- Carries the rotor of a 400 W servo motor and drives the customer's coupling. Datum: motor flange face, z = 0, rearward positive.
- Coupling: 14 h6 from z -30, key 5 x 5 x 20, 16 high over shaft and key together, M5 thread in the end.
- Lip seal for 15 mm, z -2.7 to 2.3.
- Front bearing 15 x 11, from z 4.4; inner ring 21.4 outside.
- Rotor core: bore 17, z 19.5 to 57.5, with a 1.5 mm plate at each end, bore 17.2.
- Rear bearing 12 x 8, from z 72, locked on the shaft; inner ring 17.1 outside.
- Encoder magnet's holder: flange on the tail at z 82.5, stem 5.97 x 6, glued.
- 3.81 N m peak, 245 N across at z -15, 90 N along, 3000 rpm.
- 30,000 a year.

Diameters step up from each end to a collar, so that everything slides on from its own side: 14, then 15 for seal and front bearing from the front; 12, 16 and 17 from the rear. The collar, 19.4 across from z 15.4 to 18, stops both the front bearing and the core's plate.

Strength is no issue. Under the front bearing's rear edge, where a relief narrows the shaft to 14.5, bending is about 5700 N mm / 299 mm³ = 19 MPa. I choose 42CrMo4 bar, toughened to 30 HRC, for the ground seal track. The lip runs at only 2.4 m/s, so it needs no further hardening.

Journals are 0.008 over size for a press fit. The core's seat is 17.06 and knurled. A circlip groove locks the rear bearing. The keyway is 3 deep, open at the front, and ends at z -8.5, clear of the seal. The tail has a 6 mm bore for the holder's stem.

The model, in CadQuery:

```python
"""Shaft."""

from math import radians, tan
import cadquery as cq

LEAD_IN = 0.4
FRONT_BEARING, FRONT_BEARING_Z = (15, 35, 11, 21.4, 21.9), 4.4  # 6202, floating; 65000 hours under 245 N at mid shaft, 47000 at 25 out
REAR_BEARING, REAR_BEARING_Z = (12, 28, 8, 17.1, 17.7), 72  # 6001, locked
FRONT_BEARING_END, REAR_BEARING_END = FRONT_BEARING_Z + FRONT_BEARING[2], REAR_BEARING_Z + REAR_BEARING[2]
CIRCLIP_D = 11.5
CIRCLIP_GROOVE = 1.1
SHEET_T = 0.5
SHEETS = 76
STACK_Z = 19.5
STACK_L = SHEETS * SHEET_T
STACK_END = STACK_Z + STACK_L
CORE_BORE = 17
PLATE_T = 1.5
SHAFT_D, SHAFT_OUT, SHAFT_FIT, SHAFT_CHAMFER = 14, 30, 0.006, 0.6
STEP_Z, STEP_L = -5, 1.2
KEY_W = 5
KEY_END_Z = -8.5
KEYWAY_DEPTH = 3
KEY_FIT = 0.03
END_THREAD, END_THREAD_L = 5, 12  # depth
JOURNAL_FIT, CORE_FIT, SHAFT_COLLAR_D, SHAFT_NECK_D, SHAFT_END_Z = 0.008, 0.06, 19.4, 16, 82.5  # the core's seat is knurled
UNDERCUT_W, UNDERCUT_DEPTH = 1, 0.25
STEM_D = 6
STEM_L = 6
PITCH = {2: 0.4, 2.5: 0.45, 3: 0.5, 5: 0.8}


def lean(depth, angle):
    """How far a face leaning at that angle moves over that depth; here, the height of a drill's point."""
    return depth * tan(radians(angle))


def turned(*corners):
    """Half a section, as (radius, z), revolved about z."""
    return cq.Workplane("XZ").polyline(corners).close().revolve(360, (0, 0, 0), (0, 1, 0))


def ring(bore, outside, z0, z1):
    return turned((bore / 2, z0), (outside / 2, z0), (outside / 2, z1), (bore / 2, z1))


def blind_thread(size, depth):
    """A tapped blind hole below z = 0: chamfer, thread, three pitches of tap drill and its point."""
    core, floor = (size - PITCH[size]) / 2, -depth - 3 * PITCH[size]
    mouth = 0.1 * size
    return turned((0, 0), (size / 2 + mouth, 0), (size / 2, -mouth), (size / 2, -depth), (core, -depth), (core, floor), (0, floor - lean(core, 20)))


CORE_SEAT = (STACK_Z - PLATE_T, STACK_END + PLATE_T)
STEM_HOLE_L = STEM_L + 2


def shaft_profile(stock=0.0):
    """The shaft's outline as (radius, z), front to rear; stock is left on the faces that are ground."""
    end, front, rear = (SHAFT_D - SHAFT_FIT) / 2 + stock, (FRONT_BEARING[0] + JOURNAL_FIT) / 2 + stock, (REAR_BEARING[0] + JOURNAL_FIT) / 2 + stock
    collar, core, neck = SHAFT_COLLAR_D / 2, (CORE_BORE + CORE_FIT) / 2, SHAFT_NECK_D / 2
    return [(end - SHAFT_CHAMFER, -SHAFT_OUT), (end, SHAFT_CHAMFER - SHAFT_OUT), (end, STEP_Z), (front, STEP_Z + STEP_L), (front, FRONT_BEARING_END),
            (collar, FRONT_BEARING_END), (collar, CORE_SEAT[0]), (core, CORE_SEAT[0]), (core, CORE_SEAT[1]), (neck, CORE_SEAT[1] + 2), (neck, REAR_BEARING_Z),
            (rear, REAR_BEARING_Z), (rear, SHAFT_END_Z - LEAD_IN), (rear - LEAD_IN, SHAFT_END_Z)]


SHAFT_GROOVES = [(FRONT_BEARING[0] - 2 * UNDERCUT_DEPTH, FRONT_BEARING_END - UNDERCUT_W, FRONT_BEARING_END),
                 (CORE_BORE - 2 * UNDERCUT_DEPTH, CORE_SEAT[0], CORE_SEAT[0] + UNDERCUT_W),
                 (REAR_BEARING[0] - 2 * UNDERCUT_DEPTH, REAR_BEARING_Z, REAR_BEARING_Z + UNDERCUT_W),
                 (CIRCLIP_D, REAR_BEARING_END - 0.05, REAR_BEARING_END - 0.05 + CIRCLIP_GROOVE)]

shaft = turned((0, -SHAFT_OUT), *shaft_profile(), (0, SHAFT_END_Z))
for root, z0, z1 in SHAFT_GROOVES:
    shaft = shaft.cut(ring(root, root + 2, z0, z1))
keyway = (
    cq.Workplane("ZX")
    .workplane(offset=SHAFT_D / 2 - KEYWAY_DEPTH)
    .center(KEY_END_Z - SHAFT_OUT / 2, 0)
    .slot2D(SHAFT_OUT, KEY_W - KEY_FIT)
    .extrude(KEY_W)
)
shaft = shaft.cut(keyway)
shaft = shaft.cut(blind_thread(END_THREAD, END_THREAD_L).rotate((0, 0, 0), (1, 0, 0), 180).translate((0, 0, -SHAFT_OUT)))
floor = SHAFT_END_Z - STEM_HOLE_L  # 2 beyond the end of the magnet holder's stem; its flange sits on the tail
shaft = shaft.cut(turned((0, SHAFT_END_Z), (STEM_D / 2 + LEAD_IN, SHAFT_END_Z), (STEM_D / 2, SHAFT_END_Z - LEAD_IN), (STEM_D / 2, floor), (0, floor - lean(STEM_D / 2, 20))))

result = shaft
```
